- Floor of a syringe pump's plunger drive. In mm: x from the centreline, y behind the front mounting face, z above the underside.
- Lead screw, y 33: bearing 16 x 5 from z 10, pressed down with 200 N, or 610 N if the motor stalls at full torque.
- Guide rods 5.98, x ±11, y 15, from z 0.
- NEMA 17 motor on z 14, shaft down, y adjustable 78.5–84.5. Pulleys and belt: z 0.5–8.5, 16 wide. A set screw is reached sideways at y 33, z 4.5.
- Post on z 14: M3 threads x ±13, y 54.
- Arm, 9.4 wide, descends to z 5, back to y 7.5. Carriage stops on z 14.
- Front plate: channel 38 wide, y 5.5–15.5; M2.5 side screws at y/z 9/4 and 10/9.5.
- Cover: inside x ±21.3, y 112.6; M2.5 screw x −14, z 7.
- Analyser's M3 screw from below: y 108.
- 1,500 a year.

Screw, rods and motor must stand parallel to one another, so one block carries all three. It is milled from 6061 aluminium and anodised black.

Its 14 mm of height add up from below: 9 mm of belt room, a 1 mm lip and a bearing seat 4 mm deep. The lip takes the screw's thrust in shear over π × 16 × 1 = 50 mm². That is 4 MPa at 200 N and 12 MPa at a stall, so 1 mm is enough.

The rods are pressed into 5.96 mm holes through the full height. The motor screws run in slots with 6 mm of travel, to slip the belt on and tension it. The belt room is 22.4 mm wide and opens upward at the motor for its 22 mm pilot.

The front is 37.95 mm wide to fit the channel; behind, the block widens to the motor's 42 mm. A notch 14 mm wide lets the arm come down, and a 3.2 mm cross hole admits the key to the set screw.

The part in CadQuery (millimetres):

```python
"""Base."""

import cadquery as cq

PITCH = {2: 0.4, 2.5: 0.45, 3: 0.5, 4: 0.7}
CLEAR = {2: 2.2, 2.5: 2.7, 3: 3.2}
RUN_OUT = 1  # drilled below the thread of a blind hole
BREAK = 0.3  # chamfer on turned edges and at the mouths of seats
TIGHT, PIN_TIGHT = 0.01, 0.02  # seats of bearings (N7), and of rods and pins, are so much under size
CBORE = 6  # for an M3 cap screw
DEPTH = 115
SHEET = 1.2
PLATE, CHANNEL = 5.5, 38
BLOCK_W = CHANNEL - 0.05  # base, shelf and valve mount slip into the channel
FOOT_HOLE_Y = DEPTH - 7  # M3 from below
COVER_SCREWS = [(9, 4), (9.5, 121)]  # y, z
FRAME_SCREWS = [(10, 9.5), (10, 80)]  # y, z, under the cover
SIDE_THREAD = 6.5
LAP_SCREWS = [(-14, 7), (-14, 116)]  # x, z; the lower one goes into the base
MOTOR = 42
MOTOR_PITCH = 31
MOTOR_HOLES = [(x * MOTOR_PITCH / 2, y * MOTOR_PITCH / 2) for x in (-1, 1) for y in (-1, 1)]
SCREW_Y, BELT_SPAN = 33, 50
MOTOR_Y = SCREW_Y + BELT_SPAN
MOTOR_SLIDE = (MOTOR_Y - 4.5, MOTOR_Y + 1.5)  # forward, to slip the belt over a flange; back, to tension it
PULLEY_H = 8
PULLEY_Z = 0.5
BASE_H, BASE_STEP, BASE_END, BELT_ROOM, BELT_ROOM_W = 14, 18, DEPTH - 2 * SHEET, 9, 22.4
MOTOR_WEB = 6
POST_WEB = 5
BASE_NOTCH, KEY_WAY = (14, 9.5), 3.2  # for the arm; for a key to the pulley
LOWER_BEARING = (5, 16, 5, 8.5)
LOWER_Z = 10
LOWER_LIP = 13
ROD_D = 5.98
ROD_X = 11
ROD_Y = 15
POST_Y = 54
POST_SCREW_X = 13
POST_THREAD = 6


def facing(point, normal):
    return cq.Workplane(cq.Plane(point, normal=normal))


def tapped(body, point, normal, d, depth):
    """A blind thread at a point of the body."""
    return (
        body.copyWorkplane(facing(point, normal))
        .pushPoints([(0, 0)])
        .hole(d, depth)
        .pushPoints([(0, 0)])
        .hole(d - PITCH[d], depth + RUN_OUT)
    )


def side_threads(body, y, z):
    for s in (-1, 1):
        body = tapped(body, (s * BLOCK_W / 2, y, z), (s, 0, 0), 2.5, SIDE_THREAD)
    return body


def base_block():
    w, end = BASE_NOTCH
    half = [
        (w / 2, end),
        (w / 2, PLATE),
        (BLOCK_W / 2, PLATE),
        (BLOCK_W / 2, BASE_STEP - 2),
        (MOTOR / 2, BASE_STEP + 6),
        (MOTOR / 2, BASE_END),
    ]
    notch = cq.selectors.BoxSelector((-w / 2 - 1, end - 1, -1), (w / 2 + 1, end + 1, BASE_H + 1))
    return (
        cq.Workplane("XY")
        .polyline(half + [(-x, y) for x, y in half[::-1]])
        .close()
        .extrude(BASE_H)
        .edges("|Z and >Y")
        .fillet(5)
        .edges("|Z")
        .edges(notch)
        .fillet(3.5)
    )


def belt_room(height, start=SCREW_Y):
    return (
        cq.Workplane("XY")
        .center(0, (start + MOTOR_SLIDE[1]) / 2)
        .slot2D(MOTOR_SLIDE[1] - start + BELT_ROOM_W, BELT_ROOM_W, 90)
        .extrude(height)
    )


def motor_slots(width, height):
    return (
        cq.Workplane("XY")
        .center(0, sum(MOTOR_SLIDE) / 2)
        .pushPoints(MOTOR_HOLES)
        .slot2D(MOTOR_SLIDE[1] - MOTOR_SLIDE[0] + width, width, 90)
        .extrude(height)
    )


base = (
    base_block()
    .cut(belt_room(BELT_ROOM))
    .cut(belt_room(BASE_H, MOTOR_SLIDE[0]))
    .cut(motor_slots(CBORE + 0.4, BASE_H - MOTOR_WEB))
    .cut(motor_slots(CLEAR[3] + 0.2, BASE_H))
)

# seats of the lower bearing and of the rods, with their mouths broken
bearing_seat, rod_seat = LOWER_BEARING[1] - TIGHT, ROD_D - PIN_TIGHT
base = (
    base.copyWorkplane(cq.Workplane("XY", origin=(0, 0, BASE_H)))
    .pushPoints([(0, SCREW_Y)])
    .cboreHole(LOWER_LIP, bearing_seat, BASE_H - LOWER_Z)
    .pushPoints([(0, SCREW_Y)])
    .cskHole(bearing_seat, bearing_seat + 2 * BREAK, 90, depth=2 * BREAK)
    .pushPoints([(-ROD_X, ROD_Y), (ROD_X, ROD_Y)])
    .cskHole(rod_seat, rod_seat + 2 * BREAK, 90)
)

base = tapped(base, (LAP_SCREWS[0][0], BASE_END, LAP_SCREWS[0][1]), (0, 1, 0), 2.5, SIDE_THREAD)

# post screws, from below
base = (
    base.copyWorkplane(cq.Workplane(cq.Plane((0, POST_Y, 0), (1, 0, 0), (0, 0, -1))))
    .pushPoints([(-POST_SCREW_X, 0), (POST_SCREW_X, 0)])
    .cboreHole(CLEAR[3], CBORE, BASE_H - POST_WEB)
)

base = tapped(base, (0, FOOT_HOLE_Y, 0), (0, 0, -1), 3, POST_THREAD)

# key way to the pulley
base = (
    base.copyWorkplane(facing((MOTOR / 2, SCREW_Y, PULLEY_Z + PULLEY_H / 2), (1, 0, 0)))
    .pushPoints([(0, 0)])
    .hole(KEY_WAY, MOTOR / 2)
)

base = side_threads(base, *COVER_SCREWS[0])
base = side_threads(base, *FRAME_SCREWS[0])

result = base
```
